- The arm between a tow tug's hinge and its handle head. 80 a year.
- Datum: the hinge axis; z up the arm, x to the front, y across.
- Hinge: a 25 mm sleeve, welded through the arm. The bracket's cheeks stand at y = ±45 and its back wall at x = −43.
- Swing: 80° forward from upright. Fully down, the arm's heel lands on a block 33 mm behind the hinge. A 10 mm plate, welded inside the heel's end, backs the wall there.
- An 18 mm stop bar is welded through at x = −4, z = 56.
- Head: an 80 × 48 mm plate, centred at z = 720 and tipped 34° forward, is welded on.
- An 8 mm cable rises from the bracket's foot at (10, 12, −87) to a guide on the arm's front at (32, 20, 32). It enters the arm at y = 20, z = 130 through a grommet for a 20 mm hole, and runs up inside.
- Load: 500 N in any direction, 906 mm from the hinge.

The cable must run inside, and the handle pushes from every side, so a closed section suits: S235 box, 80 × 40 × 3 mm. Sawn at 34°, its 40 mm depth becomes 48 mm and matches the head plate. At 80 wide it leaves 5 mm to each cheek of the bracket.

The heel reaches 35 mm below the hinge. That is far enough to land on the block, and its corner swings on a radius of 40.3 mm, clear of the back wall at 43.

A slot 26 mm wide in the front wall, up to z = 18, lets the cable pass. It also makes the hinge the weakest place. There 500 N × 906 mm is 453 Nm, and the section left gives at most about 120 MPa, when the push comes slantwise: about half the yield. Fully down, the same 453 Nm presses the heel on the block, some 30 mm from the hinge, with about 15 kN. The 3 mm wall needs the heel's plate behind it for that. This plate is a piece of its own.

Round holes take the sleeve (25.25 mm), the stop bar (18.25 mm) and the grommet (20 mm, front wall only). The sleeve and the bar pass through both sides, so they line themselves up for welding. Both have 0.25 mm of play in their holes: in a hole of just 25 mm the sleeve would have none, and might not go in.

The part in build123d (millimetres):

```python
"""Tiller tube."""

from math import cos, radians, sin, tan
from build123d import *

HARNESS_GROMMET_D = 20
TILLER_LEAN = 1
SLEEVE_D = 25
TILLER_W, TILLER_DEPTH, TILLER_WALL, HEEL_L, TILLER_L = 80, 40, 3, 35, 720
STOP_SCREW = (-4, 56)
STOP_BAR_D = 18
CABLE_EXIT_Z = 130
HARNESS_Y = 20
HEEL_SLOT_Y = 17
HEEL_SLOT_W = 26
HEEL_SLOT_TOP = 18
HEAD_TILT = 35
HEAD_MITRE = HEAD_TILT - TILLER_LEAN


def holes(diameter, spots, plane=Plane.XY, depth=None):
    """Drills the part being built from a plane: right through, or to a depth that ends in the drill's point."""
    with Locations(plane), Locations(*spots):
        if depth is None:
            Hole(diameter / 2, 1000)
        else:
            point = diameter / 2 / tan(radians(59))
            Cylinder(diameter / 2, depth, align=HANGING, mode=Mode.SUBTRACT)
            with Locations((0, 0, -depth)):
                Cone(0, diameter / 2, point, align=HANGING, mode=Mode.SUBTRACT)


HANGING = (Align.CENTER, Align.CENTER, Align.MAX)


def post(diameter, spots, start, end, plane=Plane.XY, mode=Mode.ADD):
    """Cylinders that stand on a plane from start to end, in the part being built."""
    with Locations(plane.offset((start + end) / 2)), Locations(*spots):
        Cylinder(diameter / 2, abs(end - start), mode=mode)


ORIGIN = [(0, 0)]

end = Plane((0, 0, TILLER_L), z_dir=(sin(radians(HEAD_MITRE)), 0, cos(radians(HEAD_MITRE))))
with BuildPart() as tube:
    with BuildSketch(Plane.XY.offset(-HEEL_L)):
        RectangleRounded(TILLER_DEPTH, TILLER_W, 2 * TILLER_WALL)
        RectangleRounded(TILLER_DEPTH - 2 * TILLER_WALL, TILLER_W - 2 * TILLER_WALL, TILLER_WALL, mode=Mode.SUBTRACT)
    extrude(amount=TILLER_L + HEEL_L + 20)
    split(bisect_by=end, keep=Keep.BOTTOM)
    holes(SLEEVE_D + 0.25, ORIGIN, Plane.XZ)
    holes(STOP_BAR_D + 0.25, [STOP_SCREW], Plane.XZ)
    post(HARNESS_GROMMET_D, [(HARNESS_Y, CABLE_EXIT_Z)], 0, TILLER_DEPTH, Plane.YZ, Mode.SUBTRACT)
    with BuildSketch(Plane.YZ), Locations((HEEL_SLOT_Y, -HEEL_L)):
        SlotOverall(2 * (HEEL_L + HEEL_SLOT_TOP), HEEL_SLOT_W, rotation=90)
    extrude(amount=TILLER_DEPTH, mode=Mode.SUBTRACT)

result = tube.part
```
